The rear cover of a servo motor comes off for service, and this part keeps coolant out of the wiring room behind it.

Requirements, from the cover's centre:
- It lies in a rebate in the cover, 67 mm square with R3 corners and 1.6 mm deep. A metal lip round the rebate stops the cover on the flat face of the rear housing.
- On the sides, both parts offer a sealing land from 31.5 to 33.5 mm; inside that is open room. At each corner a screw's counterbore in the housing's face, 7.5 mm across at ±28.5 mm both ways, cuts the land back to 32.25 mm.
- Four pilots, 5.35 mm across, pass through it at ±28 and ±14 mm. The cover's screws run down through them in unsealed holes; round each, both parts have a boss 7.5 mm across.
- IP65, oil and coolant mist, a warm motor in air at 40 C.
- It goes back after service.
- 2,000 a year.

The metal lip fixes the gap at 1.6 mm, so thickness alone sets the squeeze. A 2 mm sheet is pressed by 0.4 mm, or 20 percent, however hard the screws are tightened. FKM stands the oil and the heat.

The outline is flat, so a steel-rule die cuts it from sheet; a moulded ring would need a tool and seal no better here. It is 66.4 mm square, 0.3 mm short of the rebate on each side, so it drops in without buckling.

The strip is 3.3 mm wide. About 1.7 mm of it lies on the land, and the rest hangs into the room, where it is free to bulge. Beside the corner counterbores only 0.95 mm lies on the land, from 32.25 to 33.2 mm; this is the narrowest place in the seal. Round each pilot the rubber widens into an eye with a 5.5 mm hole, so the four pilots hold the gasket in place while the cover goes on. The eye also keeps out coolant that comes down the screw's hole: the boss leaves it 1 mm of land round the pilot.

The model, in OpenSCAD:

```openscad
// Cover gasket.

$fn = 96;

SIDE = 70;
REAR_L = 29;
DRAFT_OUT = 1;
REAR_END_SIDE = round((SIDE - 2 * REAR_L * tan(DRAFT_OUT)) * 10) / 10;
ROOM_R = 1.8;
COVER_CORNER_R = 4;
COVER_LIP = 1;
GASKET_T = 2;
GASKET_W = 3.3;
COVER_SCREW_GRID = [56, 28];
PILOT_HOLE_D = 5.5;

function grid(width, height) =
    [for (s = [[1, 1], [-1, 1], [-1, -1], [1, -1]]) [s[0] * width / 2, s[1] * height / 2]];

COVER_SCREWS = grid(COVER_SCREW_GRID[0], COVER_SCREW_GRID[1]);

module rounded_square(side, r) {
    offset(r = r)
        square(side - 2 * r, center = true);
}

module at_screws() {
    for (p = COVER_SCREWS)
        translate(p)
            children();
}

module opening(side) {
    offset(r = ROOM_R)
        offset(delta = -ROOM_R)
            difference() {
                square(side - 2 * GASKET_W, center = true);
                at_screws()
                    circle(d = PILOT_HOLE_D + 2 * GASKET_W);
            }
}

module gasket_outline() {
    side = REAR_END_SIDE - 2 * COVER_LIP - 0.6;
    difference() {
        rounded_square(side, COVER_CORNER_R - COVER_LIP);
        opening(side);
        at_screws()
            circle(d = PILOT_HOLE_D);
    }
}

module gasket() {
    linear_extrude(GASKET_T)
        gasket_outline();
}

gasket();
```
